- Throws seed and granular fertiliser out from under a drone.
- It hangs on a vertical 10 mm stainless shaft. Heights are from the shaft's lower end. A 3 mm cross hole at 33 takes a spring pin 18 mm long.
- Grain falls from two openings at height 76, between radii 48.5 and 82.
- A fixed guard surrounds the throw; its lower edge is at height 49 and radius 186. The grain must leave below it.
- Speed 800 rpm. Flow up to 40 L a minute at 0.75 kg/L.
- The drive gives 1.35 N m, of which 0.3 goes to a stirrer on the same shaft. Peak torque is 2.7 N m.
- Sharp grains, small stones, corrosive dust; washed with water.
- Yearly need: 1,000.

What is left of the drive's torque limits the diameter. Half a kilogram a second, thrown from radius 150 mm at 800 rpm, takes 0.5 × 83.8 × 0.15² = 0.94 N m. With the stirrer that is 1.24 of the 1.35 N m available, so 300 mm is about as large as it can be.

I mould it in unfilled PA6, which is tough against stones and does not corrode. The plate is 2 mm thick and rises 14 mm toward the rim. Six vanes stiffen it and drive the grain. They begin at radius 26, some 17 mm clear of the hub, and slope up to full height at radius 50, about where the grain lands. Their tops are at height 42, which is 7 mm below the guard's edge.

The hub is about 17 mm across at the pin. At peak torque the pin presses on it with some 19 MPa.

CAD program (OpenSCAD, mm):

```openscad
// Disc. Z points up. The shaft's lower end, from which the brief measures heights, is at z = 114.

$fn = 240;
eps = 0.01;

DRAFT = 0.6;
DISC_BEARING = [10, 26, 8];
DISC_SHAFT_Z = [114, 266];
DISC_PIN_Z = 147;
DRIVE_PIN_D = 3;
DISC_R = 150;
DISC_Z = [124, 138];
VANES = 6;
VANE_TOP = 156;

low = DISC_Z[0];
rim = DISC_Z[1];
t = 2;

// Revolves a profile of [radius, height] about Z.
module turn(profile) {
    rotate_extrude() polygon(profile);
}

// A rib along X that narrows on all sides as it rises.
module vane(x0, x1, width, start, end) {
    long = x1 - x0;
    high = end - start;
    by = 2 * high * tan(DRAFT);
    translate([(x0 + x1) / 2, 0, start])
        linear_extrude(height = high, scale = [(long - by) / long, (width - by) / width])
            square([long, width], center = true);
}

module vanes() {
    intersection() {
        union() {
            for (k = [0 : VANES - 1])
                rotate([0, 0, 360 / VANES * (k + 0.5)])
                    vane(26, DISC_R - 2, 2.6, low, VANE_TOP);
        }
        turn([
            [0, low + 1], [36, low + 1], [DISC_R - 20, rim + 1], [DISC_R, rim + 1],
            [DISC_R, VANE_TOP], [50, VANE_TOP], [24, low + 8], [0, low + 8]
        ]);
    }
}

// Round boss above the disc, drafted upward.
module upper_boss() {
    high = DISC_PIN_Z + 6 - low;
    translate([0, 0, low])
        cylinder(h = high, r1 = 17.5 / 2, r2 = 17.5 / 2 - high * tan(DRAFT));
}

// Round boss below the disc, drafted downward and rooted in the plate.
module lower_boss() {
    r = 16 / 2;
    end = DISC_SHAFT_Z[0];
    turn([
        [0, end], [r - (low - end) * tan(1), end],
        [r, low], [r, low + t / 2], [0, low + t / 2]
    ]);
}

module disc(drilled = true) {
    difference() {
        union() {
            turn([
                [0, low], [36, low], [DISC_R - 20, rim], [DISC_R, rim],
                [DISC_R, rim + t], [DISC_R - 20, rim + t], [36, low + t], [0, low + t]
            ]);
            vanes();
            turn([
                [33, low + 0.5], [36, low + 0.5],
                [35.4, DISC_SHAFT_Z[0] - 1], [33.6, DISC_SHAFT_Z[0] - 1]
            ]);
            upper_boss();
            lower_boss();
        }
        // shaft bore
        translate([0, 0, DISC_SHAFT_Z[0] - eps])
            cylinder(h = VANE_TOP - DISC_SHAFT_Z[0] + eps, d = DISC_BEARING[0] + 0.1);
        // drive pin
        if (drilled)
            translate([0, 0, DISC_PIN_Z])
                rotate([90, 0, 90])
                    cylinder(h = 24, d = DRIVE_PIN_D, center = true);
    }
}

disc();
```
